- Runs 30 mm along a stainless M4 x 0.7 screw, pushing a fork that swings an airplane model's leg; at both ends it is also the lock.
- Datum: the screw's axis and the case's middle plane.
- Case: a guide slot in each side wall, 7.5 to 10.2 mm out, 4.65 mm high, floor 2.27 mm below the axis, corners R1.6. At both ends of travel, pads level with that floor reach in to 4.2 mm.
- Fork: two cheeks, bearing from 3.8 to 6.7 mm out. Their slot is 6.4 mm wide and turns 45 degrees either way. When locked, their flats lie 2.28 mm above the axis.
- Switch at each end: a domed plunger, 1.4 mm across, 1.8 mm off the middle plane and 2.4 mm past the nut's last position. Its free tip is 2.2 mm below the axis. Press it 0.4 to 1.5 mm.
- Loads: 300 N along the screw; 500 N down on each side when locked.
- Greased. 20,000 a year.

One piece has to roll round in a turning slot and lie flat in a lock. I make it a cross pin 20 mm long. Its ends are 6 mm round where the fork's slot pushes, with flats milled 4.5 mm apart for the case and the locking faces. That leaves 0.02 mm below and 0.03 mm above when locked. The flats' corners have R1, so that no sharp edge runs in the slots.

The middle is a barrel 7 mm in diameter and 6.8 mm long, which passes between the cheeks and gives the thread 5.7 mm above and below the screw and 6.6 mm beside it. Its round underside rides onto the switch plunger and presses it 0.55 mm at the end of travel.

Brass C360 runs well on a stainless screw and cuts fast. The nut is turned from bar, its flats are milled, and the thread is drilled and tapped across. The pin's ends are chamfered, as they slide in the case.

The model, in CadQuery:

```python
"""Drive nut. A cross pin along z: its ends run in the case, the fork bears next to them, the barrel holds the thread."""

import math

import cadquery as cq

LEAD_IN = 0.4  # chamfer on the barrel's rims
NUT_LENGTH, NUT_PIN_D, NUT_FLATS, NUT_CORNER_R = 20, 6, 4.5, 1
NUT_BARREL_D, NUT_BARREL_LENGTH = 7, 6.8
THREAD_D = 4
NUT_SINK = 4.4
CHAMFER = 0.3

barrel = (
    cq.Workplane("XY")
    .cylinder(NUT_BARREL_LENGTH, NUT_BARREL_D / 2)
    .edges("%CIRCLE")
    .chamfer(LEAD_IN)
)

y = NUT_FLATS / 2
x = math.sqrt((NUT_PIN_D / 2) ** 2 - y**2)
pin = (
    cq.Workplane("XY", origin=(0, 0, -NUT_LENGTH / 2))
    .moveTo(-x, -y)
    .lineTo(x, -y)
    .threePointArc((NUT_PIN_D / 2, 0), (x, y))
    .lineTo(-x, y)
    .threePointArc((-NUT_PIN_D / 2, 0), (-x, -y))
    .close()
    .extrude(NUT_LENGTH)
    .edges("|Z")
    .fillet(NUT_CORNER_R)
    .faces("<Z or >Z")
    .edges()
    .chamfer(CHAMFER)
)

nut = (
    barrel.union(pin)
    .copyWorkplane(cq.Workplane("YZ", origin=(NUT_BARREL_D / 2, 0, 0)))
    .cskHole(THREAD_D, NUT_SINK, 90, depth=NUT_BARREL_D)
    .copyWorkplane(cq.Workplane("ZY", origin=(-NUT_BARREL_D / 2, 0, 0)))
    .cskHole(THREAD_D, NUT_SINK, 90, depth=NUT_BARREL_D)
)

result = nut
```
